- Holds the long members of a wafer cage against bending outward, halfway between its end ring and back plate, which are 465 mm apart.
- Positions are from the axis and this part's mid-plane, angles from the top.
- Passing through without a break: two 25 mm bars at radius 146, ±150.5°; two 20 mm rods at radius 123, ±97°; two flat bars, 27 × 8 on edge, at radius 132.5, ±30°.
- Ending 3 mm from the mid-plane on both sides: 25 mm tubes at radius 142, at 0° and ±74°.
- Carriers slide through and reach a radius of 127.8 mm.
- At 2,500 rpm each 25 mm bar pulls outward with about 5.8 kN, and each rod takes 1.2 kN of carrier load downward.
- Wet with deionised water and acid traces, up to 80 °C. No joint may trap liquid or work loose.
- Yearly need: 100.

This ring works in hoop tension, so I want as much of it unbroken as possible. It is 316L, 316 mm outside, 256 mm inside to clear the carriers, and 10 mm thick. The tubes that end here sit in 2 mm seats on both faces, which leaves 6 mm of solid ring between them.

The bars and rods that pass through need full openings, with 0.4 mm of play so that they can be threaded in during assembly. The worst places are the two 25 mm bars at radius 146: their openings break through the rim and leave only 5.3 mm of ring on the inside. The weld must carry the hoop force across the bar, so these openings get a 2.5 mm bevel on each face.

A laser blank is turned all over, then milled with the same pattern from both faces.

The model, in CadQuery:

```python
"""Centre ring. One face lies on z = 0, so the mid-plane is at z = 5; the top is +Y, and angles here run from +X."""

from math import cos, radians, sin
import cadquery as cq

RING_D = 316
BORE_D = 256
CENTRE_T = 10
EDGE = 0.5
SEAT, PLAY = 2, 0.4  # depth and play of the seats that locate the long members for welding
MOUTH = 18  # where a lower tube's seat opens through a rim
SEAT_BEVEL = 2.5  # for the welds that carry the centre ring's hoop force across the lower tubes
TUBE_D = 25
ROD_D = 20
BAR_W, BAR_T, BAR_CORNER = 27, 8, 1.5
BAR_RELIEF = 2  # runs the cut on inward, where it lies in the open bore and leaves no corners
TUBE_R, BAR_R = 142, 132.5
LOWER_AT = [(146, -90 + side * 29.5) for side in (1, -1)]
LATERAL_AT = [(TUBE_R, 90 - side * 74) for side in (1, -1)]
TOP_AT = (TUBE_R, 90)
ROD_AT = [(123, 90 - side * 97) for side in (1, -1)]
BAR_AT = [(BAR_R, 90 - side * 30) for side in (1, -1)]
BAR_SEAT_AT = [(r - BAR_RELIEF / 2, angle) for r, angle in BAR_AT]
MOUTH_AT = [(r + TUBE_D / 2, angle) for r, angle in LOWER_AT]


def at(place):
    """A place round the axis, with its X pointing outward."""
    r, angle = place
    return cq.Location((r * cos(radians(angle)), r * sin(radians(angle)), 0), (0, 0, angle))


seat_r = (TUBE_D + PLAY) / 2

bar_seats = (
    cq.Workplane("XY")
    .pushPoints([at(place) for place in BAR_SEAT_AT])
    .box(BAR_W + BAR_RELIEF + PLAY, BAR_T + PLAY, CENTRE_T, centered=(True, True, False))
    .edges("|Z")
    .fillet(BAR_CORNER + PLAY / 2)
)

# half the thickness, mirrored at the end
ring = (
    cq.Workplane("XY")
    .circle(RING_D / 2)
    .circle(BORE_D / 2)
    .extrude(CENTRE_T / 2)
    .faces("<Z")
    .edges()
    .chamfer(EDGE)
)
ring = (
    ring.pushPoints([at(place) for place in [*LATERAL_AT, TOP_AT]])
    .circle(seat_r)
    .cutBlind(SEAT)
)
ring = ring.pushPoints([at(place) for place in LOWER_AT]).circle(seat_r).cutThruAll()
ring = ring.pushPoints([at(place) for place in MOUTH_AT]).rect(TUBE_D, MOUTH).cutThruAll()
ring = ring.pushPoints([at(place) for place in ROD_AT]).circle((ROD_D + PLAY) / 2).cutThruAll()
ring = ring.cut(bar_seats)

bevel = cq.Solid.makeCone(seat_r + SEAT_BEVEL, seat_r, SEAT_BEVEL)
for place in LOWER_AT:
    ring = ring.cut(cq.Workplane(obj=bevel.moved(at(place))))

result = ring.mirror("XY", (0, 0, CENTRE_T / 2), union=True)
```
